A hand lever charges a breaker's closing spring in short strokes. The part wanted here swings beside the ratchet wheel and carries the pawl that drives it. Angles run anticlockwise from the right about the cam shaft; heights start at the face of a flywheel on that shaft.

- It turns on the ratchet's hub, 29.95 mm in diameter, between the flywheel at 0 and the ratchet at 9 mm. The hub's root has a 0.5 mm fillet at the ratchet.
- Pawl pin: 8 mm, pressed in, radius 52 mm at 252 degrees. It carries the pawl at 13 to 19 mm and a push link at 19.5 to 23.5 mm.
- Peg for the pawl's spring: 4 mm, pressed in, radius 47 mm at 335 degrees.
- Swing: 30 degrees anticlockwise. It passes a fixed shaft whose surface is 63.5 mm from the centre, at 262 degrees.
- Torque: up to 30 N m.
- 1,000 a year.

The pin hangs out to one side, so tilting is what loads this part. The link pushes with 30 N m / 52 mm = 580 N, 17 mm above the plate's middle. That is 9.9 N m in the pin's hole, without the relief that the pawl's opposite push gives. In 8 mm plate the pressure at the hole's edge is 6 x 9,900 / (8 x 8²) = 116 MPa, about half of S235's yield.

Eight millimetres also fills the 9 mm space, with room for the hub's fillet. Flat mild steel, laser cut, is enough; the bore is then machined to 30 mm and the pin holes reamed.

The outline joins three eyes by tangents: 21 mm radius round the hub, which leaves a 6 mm ring, 9 mm round the pawl pin and 6 mm round the peg. The pin's eye reaches 61 mm from the centre, so it passes the fixed shaft with 2.5 mm to spare.

CAD program (CadQuery, mm):

```python
"""Pawl carrier. Its lower face lies on z = 0, which is 0.5 mm above the flywheel's face."""

import math
import cadquery as cq


def polar(radius, angle):
    return cq.Vector(radius * math.cos(math.radians(angle)), radius * math.sin(math.radians(angle)))


def heading(way):
    return math.degrees(math.atan2(way.y, way.x))


THIN = 8
PEG_D = 4
RATCHET_HUB = 30


def arm(a, ra, b, rb, t):
    """Plate round two eyes (centre, radius) joined by their tangents."""
    way, spread = heading(b - a), math.degrees(math.acos((ra - rb) / (b - a).Length))
    a_low, a_high = a + polar(ra, way - spread), a + polar(ra, way + spread)
    b_low, b_high = b + polar(rb, way - spread), b + polar(rb, way + spread)
    return (
        cq.Workplane("XY")
        .moveTo(a_low.x, a_low.y)
        .lineTo(b_low.x, b_low.y)
        .threePointArc(b + polar(rb, way), b_high)
        .lineTo(a_high.x, a_high.y)
        .threePointArc(a - polar(ra, way), a_low)
        .close()
        .extrude(t)
    )


hub, pin, peg = cq.Vector(0, 0, 0), polar(52, 252), polar(47, 335)

carrier = (
    arm(pin, 9, hub, 21, THIN)
    .union(arm(hub, 21, peg, 6, THIN))
    .faces(">Z")
    .workplane(origin=(0, 0, 0))
    .pushPoints([hub])
    .hole(RATCHET_HUB)
    .pushPoints([pin])
    .hole(8)
    .pushPoints([peg])
    .hole(PEG_D)
)

result = carrier
```
